Each eye of a home robot is a white ring lit from behind, and needs a dark centre that stays dark when the ring glows. On the eye's axis, measured from the centre of the head, the ring's face is part of a ball of 42.9 mm radius and its back of one of 39.9 mm; its straight, round hole is 15.2 mm across and lies 2.8 mm off the axis. Nothing loads the part except a child's finger, and with two eyes to a robot, 2,000 are needed a year.

A plain disc fills the hole: 15.0 mm across, which leaves 0.1 mm all round for the adhesive. It is moulded in near-black polycarbonate, so it blocks the light and has a gloss like an eye without paint.

The front is curved to a 42.7 mm radius, 0.2 mm below the ring's face. A finger sliding over the eye meets the ring first and not the disc's edge. The disc is 2.1 mm thick and stops 0.7 mm short of the ring's back, so it never stands out behind.

Because the hole is off the eye's axis, the curved face is slightly tilted, and the disc fits flush at one angle only. The mould parts just above the back face. The gate is on the edge, is cut flush and disappears in the bond gap.

CAD program (CadQuery, mm):

```python
"""Pupil."""

import cadquery as cq

BOND = 0.1  # room for the adhesive round a bonded piece
HEAD_R = 43
PUPIL_R = 7.6
PUPIL_OFF = 2.8


def ball(r, axis=(0, 0, 1), seam=(0, 1, 0)):
    return cq.Workplane(cq.Plane(origin=(0, 0, 0), xDir=seam, normal=axis)).sphere(r)


def pupil_rod(r):
    return cq.Workplane("XY", origin=(0, -PUPIL_OFF, 30)).circle(r).extrude(20)


zone = pupil_rod(PUPIL_R - BOND)
inner = HEAD_R - 2.4
outer = HEAD_R - 0.3
axis = (0, 1, 0)
seam = (0, 0, -1)

disc = ball(outer, axis, seam).intersect(zone).cut(ball(inner, axis, seam))

result = disc
```
